A clear optical case slides 22 mm lengthwise in a shell. The front of its lid has no screws, and these pieces keep it from lifting. Each sits on a shell wall's inner face, in a notch 8.25 mm wide and 2.5 mm deep that is open at the wall's top; the wall is 3 mm thick. The shell's own lid lies on that top.

The case lid's upper face runs 5 mm below the wall's top. Its edge is 5 mm from the wall on one side of the shell and 2.5 mm on the other, and one design must serve both. At two of the four places the lid's front edge arrives from clear air during the advance, so it mustn't catch. The lid weighs about 70 g, which gives 0.7 N with the instrument upside down. At four in each instrument, make 40 a year.

The load is under 1 N, so shape and fit matter more than strength. Printed resin makes tenon and tab in one piece, with no tool for 40 a year.

The tab is part of an 11 mm disc that reaches 9 mm from the wall. It overlaps the lid by 4 mm where the edge is 5 mm away and by 6.5 mm where it is 2.5 mm away, so one shape serves both sides. It is 4.4 mm high, which leaves 0.6 mm over the lid: no rubbing in normal use, and little lift when the instrument is turned over.

A 1 mm chamfer round the lower edge, together with the disc's round plan, leads the arriving lid under the tab. The tenon is 8 mm wide, 3 mm long and 2.5 mm high. It fills the notch with 0.25 mm of play for glue and ends flush with the wall's top and outer face.

The part in build123d (millimetres):

```python
"""Hold-down tab. Origin on the wall's inner face, at its top; +Y points into the shell."""

from build123d import *

T = 3  # cast acrylic sheet
SHELL_W = 92
SHELL_H = 70
SHELL_IN = SHELL_W / 2 - T
SHELL_TOP = SHELL_H - T
HOLD_D = 11
HOLD_Y = 39.5
HOLD_TENON = (8, 2.5)
HOLD_GAP = 0.6
CASE_H = 62
DOWN = (Align.CENTER, Align.CENTER, Align.MAX)
CORNER = (Align.MIN, Align.MIN, Align.MIN)


def bar(xs, ys, zs, mode=Mode.ADD):
    """A box between two values on each axis."""
    with Locations((min(xs), min(ys), min(zs))):
        Box(*(abs(b - a) for a, b in (xs, ys, zs)), align=CORNER, mode=mode)


high = SHELL_TOP - CASE_H - HOLD_GAP
with BuildPart() as tab:
    with Locations((0, SHELL_IN - HOLD_Y)):
        Cylinder(HOLD_D / 2, high, align=DOWN)
    chamfer(tab.edges().group_by(Axis.Z)[0], 1)  # the case's lid runs in under it
    split(bisect_by=Plane.ZX)
    bar((-HOLD_TENON[0] / 2, HOLD_TENON[0] / 2), (-T, 0), (-HOLD_TENON[1], 0))

result = tab.part
```
